Design the housing that joins the bending and rolling axes of a 165 kg robot's wrist. Origin where they cross; bending axis y, rolling axis x, mm, angles from x toward z.

- Bending reducer's output: face y 60, spigot 150 x 4; fifteen M10 on 116, five at 19° steps about 0, 120 and 240°; 8 dowel at radius 58, 180°.
- Cable tube in its middle: flange 54 x 4, body 29.
- Rolling reducer: 160 body, 200 flange seated at x 168, back at x 140; sixteen M8 on 182; 8 dowel at radius 91 on +y.
- Its motor: flange 80 square, x 117 to 125; behind that at most 74 square, to x −70. It hangs on a 157 round plate, x 125 to 140.
- Two lead clips: M5 at (28, ±26.5), seated at y 50.
- The forearm's 224 round housing starts at y 70.
- Mastering pins, 6: along y at radius 127, 10°, face y 102; radial at x 159, 22.5° from y toward z.

Peaks: 2.7 kN m bending, 1.47 kN m rolling. Dusty. Leads need hand access. 200 yearly.

Two short drums that cross give each reducer a round seat and leave one room for the motor. The casting is ductile iron, with walls of about 10 mm, because the whole load passes through this thin shell and its bolted web.

The web to the bending reducer is 12 mm thick under the screw heads. Its 46 mm hole passes the leads, and a recess on the reducer's side takes the cable tube's flange. A shallow dish at y 50 seats the clips, and two grooves let the leads rise out of it.

A relief of 115 mm radius clears the forearm's housing by 3 mm. The rolling drive slides in from the front as one unit, through its own pilot bore.

Opposite the web I leave a 136 mm mouth at y −100, with six M5 threads for a flat cover. Before the rolling drive goes in, a hand and a hex key reach the clips and the fifteen screws through it. After that the motor covers the clips and some of the screws, and the drive must come out to reach them. All faces can be milled from three sides, and one radial pin hole is drilled in a jig.

The part in FreeCAD (millimetres):

```python
"""Wrist housing."""

import math
import FreeCAD as App
import Part
from FreeCAD import Vector

CENTRE = (0, 0)
STOCK = 3  # left on a casting where it is machined
LEAD_IN = 1
PLAY = 0.04
COARSE = {3: 0.5, 4: 0.7, 5: 0.8, 6: 1, 8: 1.25, 10: 1.5, 12: 1.75, 16: 2, 20: 2.5}
TAP_DRILL = {3: 2.5, 4: 3.3, 5: 4.2, 6: 5, 8: 6.8, 10: 8.5, 12: 10.2, 16: 14, 20: 17.5}
CLEAR = {3: 3.4, 4: 4.5, 5: 5.5, 6: 6.6, 8: 9, 10: 11, 12: 13.5, 16: 17.5}
COUNTERBORE = {5: 10, 6: 11, 8: 15, 10: 18, 12: 20, 16: 26}
DRILL_POINT = 140
DOWEL_D, DOWEL_LENGTH = 8, 16  # each is pressed half way in on the bench, over an anvil
SLOT_WIDE, SLOT_FLOAT, SLOT_DEEP, SLOT_LEAD_IN = DOWEL_D + PLAY, 0.5, DOWEL_LENGTH / 2 + 1, 0.5  # a dowel's slot points at the axis: the pilot centres, the dowel only clocks
ZERO_D, ZERO_DEEP = 6, 8  # a reamed hole on each side of each joint: with the axis at zero, the two pins of a mastering gauge enter them


def polar(r, angle, about=CENTRE):
    return about[0] + r * math.cos(math.radians(angle)), about[1] + r * math.sin(math.radians(angle))


def circle_of(d, angles, about=CENTRE):
    """Places on a bolt circle: at the angles listed, or so many evenly spaced, straddling the axes."""
    if isinstance(angles, int):
        angles = [(k + 0.5) * 360 / angles for k in range(angles)]
    return [polar(d / 2, a, about) for a in angles]


def clusters(count, step, first):
    """The angles of three groups of screws, one between each two cranks of a reducer."""
    return [first + 120 * group + (k - (count - 1) / 2) * step for group in range(3) for k in range(count)]


def corners_of(dx, dy, about=CENTRE):
    return [(about[0] + i * dx, about[1] + j * dy) for i, j in ((1, 1), (-1, 1), (-1, -1), (1, -1))]


WRIST_CLIPS = ((7, 12, 11, 5), (6, 12, 11, 5))  # d, wide, out, screw


class J5:
    """Hollow cycloidal reducer 1080 N m, 1:119, with sealed input."""
    way, face, carrier = "-Y", 60, 150
    screw, holes, dowel = 10, circle_of(116, clusters(5, 19, 0)), polar(58, 180)


class J6:
    """Cycloidal reducer 600 N m, 1:121."""
    way, face, body, seat = "+X", 209, 160, 41
    case_screw, case_holes = 8, circle_of(182, 16)


PILOT_DEEP = 4


def behind(unit, distance):
    """The level that lies so far behind a reducer's output face."""
    return unit.face - distance * (1 if unit.way[0] == "+" else -1)


def case_dowel(unit):
    """It clocks the case, between two of its screws."""
    return math.hypot(*unit.case_holes[0]), 0


J5_R = 112
J5_ZERO = 10
WRIST_R, WRIST_FACE, WRIST_WALL, WRIST_BACK, WRIST_DRUM_R, WRIST_MOUTH = 100, behind(J6, J6.seat), 10, -100, 90, 136
J5_SCREW_SEAT = 48
WRIST_COVER_HOLES = circle_of(156, 6)
J5_TUBE_FLANGE = (54, 4)
WRIST_BORE = 46
WRIST_PAD, WRIST_PAD_FACE, J6_ZERO = polar(127, J5_ZERO), 102, 22.5
WRIST_DISH_D, WRIST_DISH, WRIST_CLIP_R, WRIST_LEADS = 96, 50, 37, (60, -60)  # the J6 leads are clipped in a dish under the motor, and leave it at these angles
WRIST_CLIP_HOLES = [polar(out, angle - math.copysign(90, angle), polar(WRIST_CLIP_R, angle)) for (d, wide, out, screw), angle in zip(WRIST_CLIPS, WRIST_LEADS)]


def spot(axis, at, level):
    return Vector(*{"X": (level, *at), "Y": (at[0], level, at[1]), "Z": (*at, level)}[axis[-1]])


def sign(way):
    return -1 if way[0] == "-" else 1


def toward(way):
    return spot(way, CENTRE, sign(way))


def band(circles):
    """The runs of a band laid anticlockwise round circles (x, y, r); it passes inside those with a negative r."""
    touches = []
    for a, b in zip(circles, [*circles[1:], circles[0]]):
        angle = math.degrees(math.atan2(b[1] - a[1], b[0] - a[0]) - math.acos((a[2] - b[2]) / math.dist(a[:2], b[:2])))
        touches.append((angle, polar(a[2], angle, a), polar(b[2], angle, b)))
    runs = []
    for c, (before, _, arrives), (after, leaves, reaches) in zip(circles, [touches[-1], *touches], touches):
        turn = (after - before) % 360 if c[2] > 0 else -((before - after) % 360)
        runs += [(arrives, polar(c[2], before + turn / 2, c), leaves), (leaves, reaches)]
    return runs


def cornered(corners):
    """The runs of a polygon whose corners (x, y, r) are rounded."""
    bends = []
    for before, corner, after in zip([corners[-1], *corners], corners, [*corners[1:], corners[0]]):
        p, r = Vector(corner[0], corner[1], 0), corner[2] if len(corner) > 2 else 0
        points = [p]
        if r:
            u = (Vector(before[0], before[1], 0) - p).normalize()
            v = (Vector(after[0], after[1], 0) - p).normalize()
            half = u.getAngle(v) / 2
            points = [p + u * (r / math.tan(half)), p + (u + v).normalize() * (r / math.sin(half) - r), p + v * (r / math.tan(half))]
        bends.append([(q.x, q.y) for q in points])
    runs = []
    for bend, following in zip(bends, [*bends[1:], bends[0]]):
        if len(bend) == 3:
            runs.append(tuple(bend))
        if math.dist(bend[-1], following[0]) > 1e-6:
            runs.append((bend[-1], following[0]))
    return runs


def oblong(at, size, r=0):
    return cornered([(*p, r) for p in corners_of(size[0] / 2, size[1] / 2, at)])


def sketch_of(runs, place):
    return Part.Face(Part.Wire([(Part.LineSegment if len(run) == 2 else Part.Arc)(*map(place, run)).toShape() for run in runs]))


def edges_at(solid, axis, level):
    return [e for e in solid.Edges if abs(e.CenterOfMass.dot(toward(axis)) - level) < 1e-4]


def prism(axis, runs, start, end, edge=0):
    """An outline drawn out along an axis, the edge at its end rounded."""
    solid = sketch_of(runs, lambda p: spot(axis, p, start)).extrude(spot(axis, CENTRE, end - start))
    return solid.makeFillet(edge, edges_at(solid, axis, end)) if edge else solid


def lathed(axis, at, profile, seam=7):
    """A profile of corners (radius, level, rounding) turned about an axis, from the angle of its seam."""
    return sketch_of(cornered(profile), lambda p: spot(axis, polar(p[0], seam, at), p[1])).revolve(spot(axis, at, 0), toward(axis), 360)


def drill_tip(d, point=DRILL_POINT):
    return d / 2 / math.tan(math.radians(point / 2))


def drilled_size(kind, d):
    """The drill, and how much deeper than the floor its full diameter goes."""
    if kind.startswith("tap"):
        return TAP_DRILL[d], 3 * COARSE[d]
    return (round(d, 1) - (0.2 if d < 13 else 0.5), 2) if kind == "ream" else (d, 0)


def round_face(way, at, d, floor):
    """A round face, open at its rim."""
    return [lathed(way[1], at, [(0, floor), (d / 2, floor), (d / 2, floor + sign(way) * (STOCK + 0.5)), (0, floor + sign(way) * (STOCK + 0.5))])]


def land(way, at, size, floor):
    """An oblong face, open at its rim."""
    return [prism(way[1], oblong(at, size), floor, floor + sign(way) * (STOCK + 0.5))]


def seat(way, at, d, top, floor, fit=True, seam=7):
    """A bore with its shoulder; one that fits has a lead-in."""
    s, r, c = sign(way), d / 2, LEAD_IN * fit
    mouth = [(r, top - s * c), (r + c + 0.5, top + s * 0.5)] if c else [(r, top + s * 0.5)]
    return [lathed(way[1], at, [(0, floor), (r, floor), *mouth, (0, top + s * 0.5)], seam)]


def slot_outline(at, dowel, inset=0):
    r, angle = math.hypot(*dowel), math.degrees(math.atan2(dowel[1], dowel[0]))
    return band([(*polar(r + end, angle, at), SLOT_WIDE / 2 - inset) for end in (-SLOT_FLOAT, SLOT_FLOAT)])


def slot(way, at, dowel, top):
    """For a dowel, whose place is given from the axis "at"."""
    s, axis = sign(way), way[1]
    bottom = top - 2 * s * SLOT_LEAD_IN
    mouth = prism(axis, slot_outline(at, dowel, -2 * SLOT_LEAD_IN), top + s, bottom)
    mouth = mouth.makeChamfer(3 * SLOT_LEAD_IN, edges_at(mouth, axis, bottom))
    return [prism(axis, slot_outline(at, dowel), top - s * SLOT_DEEP, top + s), mouth]


def holes(way, places, kind, d, top, floor):
    """Kind: drill, flat, ream, tap (blind), tap through."""
    s = sign(way)
    (drill, deeper), r, mouth = drilled_size(kind, d), d / 2, top + s * 0.5
    profile = [(0, mouth), (r, mouth), (r, floor)]
    if deeper:
        profile += [(drill / 2, floor), (drill / 2, floor - s * deeper)]
    tip = 0 if kind == "flat" else drill_tip(drill)
    profile.append((0, floor - s * (deeper + tip)))
    return [lathed(way[1], at, profile) for at in places]


def tapped(way, places, size, top, deep):
    return holes(way, places, "tap", size, top, top - sign(way) * deep)


def radial(axis, at, r, angle, level):
    """The mouth and the direction of a hole that points at an axis."""
    return spot(axis, polar(r, angle, at), level), spot(axis, polar(-1, angle), 0)


def jig_hole(d, deep, place, along):
    """A hole that is made in a drill jig, from just outside its mouth."""
    return Part.makeCylinder(d / 2, deep + 2, place - along * 2, along)


def wrist_casting():
    rim, relief = J5.face + PILOT_DEEP, J5_R + 3
    wrist = lathed("X", CENTRE, [(0, 0), (WRIST_DRUM_R - 2, 0), (WRIST_DRUM_R + 2, 60, 150), (WRIST_R, 130, 100), (WRIST_R, WRIST_FACE + STOCK), (0, WRIST_FACE + STOCK)])
    drum = lathed("Y", CENTRE, [(0, WRIST_BACK - STOCK), (WRIST_DRUM_R - 2, WRIST_BACK - STOCK), (WRIST_DRUM_R + 6, 0, 300), (WRIST_DRUM_R + 4, rim, 5), (0, rim)])
    wrist = wrist.fuse(drum).removeSplitter()
    # the drums meet in free curves, and in one straight line across the rim
    joint = [e for e in wrist.Edges if type(e.Curve) not in (Part.Circle, Part.Line) or e.CenterOfMass.distanceToPoint(Vector(0, rim, 0)) < 0.01]
    wrist = wrist.makeFillet(6, joint)
    wrist = wrist.cut(lathed("Y", CENTRE, [(0, rim), (relief, rim, 4), (relief, 120), (0, 120)], 187)).removeSplitter()  # clears the forearm's J5 housing
    wrist = wrist.fuse(prism("Y", oblong(WRIST_PAD, (18, 40), 4), 86, WRIST_PAD_FACE + STOCK)).removeSplitter()
    bore = J6.body / 2 - STOCK
    barrel = lathed("X", CENTRE, [(0, 180), (bore, 180), (bore, 147), (bore + 6, 141, 4), (bore + 8, 110, 30), (WRIST_DRUM_R - WRIST_WALL, 50, 60), (WRIST_DRUM_R - WRIST_WALL - 4, 0), (0, 0)])
    barrel = barrel.cut(lathed("Y", CENTRE, [(0, J5_SCREW_SEAT - 2), (relief + 8, J5_SCREW_SEAT - 2, 12), (relief + 8, 120), (0, 120)], 187))
    wrist = wrist.cut(barrel).removeSplitter()
    wrist = wrist.cut(lathed("Y", CENTRE, [
        (0, WRIST_BACK - 10), (WRIST_MOUTH / 2, WRIST_BACK - 10), (WRIST_MOUTH / 2, WRIST_BACK + 18), (WRIST_DRUM_R - WRIST_WALL, WRIST_BACK + 30), (WRIST_DRUM_R - 5, 0, 200),
        (WRIST_DRUM_R - 6, J5_SCREW_SEAT - 2, 8), (WRIST_BORE / 2, J5_SCREW_SEAT - 2, 6), (WRIST_BORE / 2, J5.face + STOCK), (J5.carrier / 2 - STOCK, J5.face + STOCK), (J5.carrier / 2 - STOCK, 80), (0, 80)])).removeSplitter()
    for angle in WRIST_LEADS:  # grooves in which the leads rise out of the dish
        wrist = wrist.cut(prism("Y", band([(*polar(r, angle), 8) for r in (WRIST_DISH_D / 2, WRIST_DISH_D / 2 + 12)]), 40, WRIST_DISH + 1, edge=3))
    return wrist


WRIST_CUTS = [
    seat("+Y", CENTRE, J5.carrier, behind(J5, PILOT_DEEP), J5.face),  # J5 carrier pilot
    slot("+Y", CENTRE, J5.dowel, J5.face),  # J5 dowel slot
    land("+Y", WRIST_PAD, (22, 44), WRIST_PAD_FACE),  # Zero pad
    holes("+Y", [WRIST_PAD], "ream", ZERO_D, WRIST_PAD_FACE, WRIST_PAD_FACE - ZERO_DEEP + 2),  # J5 zero hole
    seat("+Y", CENTRE, J5_TUBE_FLANGE[0], J5.face, J5.face - J5_TUBE_FLANGE[1]),  # Cable tube seat
    holes("+Y", J5.holes, "drill", CLEAR[J5.screw], J5.face, J5_SCREW_SEAT - 3),  # J5 screw holes
    round_face("-Y", CENTRE, 2 * WRIST_DRUM_R + 4, WRIST_BACK),  # Cover face
    seat("-Y", CENTRE, WRIST_DISH_D, J5_SCREW_SEAT - 2, WRIST_DISH, False, WRIST_LEADS[0]),  # Dish for the clips
    holes("+Y", WRIST_CLIP_HOLES, "tap through", WRIST_CLIPS[0][3], J5.face, J5_SCREW_SEAT - 4),  # Clip threads
    holes("-Y", J5.holes, "flat", COUNTERBORE[J5.screw], J5_SCREW_SEAT - 2, J5_SCREW_SEAT),  # J5 screw seats
    tapped("-Y", WRIST_COVER_HOLES, 5, WRIST_BACK, 11),  # Cover threads
    round_face("+X", CENTRE, 2 * WRIST_R + 4, WRIST_FACE),  # J6 face
    seat("+X", CENTRE, J6.body, WRIST_FACE, 142),  # J6 case pilot
    tapped("+X", J6.case_holes, J6.case_screw, WRIST_FACE, 17),  # J6 case threads
    slot("+X", CENTRE, case_dowel(J6), WRIST_FACE),  # J6 case dowel slot
]
WRIST_ZERO = radial("X", CENTRE, WRIST_R, J6_ZERO, WRIST_FACE - 9)

wrist = wrist_casting()
for tools in WRIST_CUTS:
    wrist = wrist.cut(tools)
wrist = wrist.cut(jig_hole(ZERO_D, ZERO_DEEP, *WRIST_ZERO))

result = wrist.removeSplitter()
Part.show(result)
```
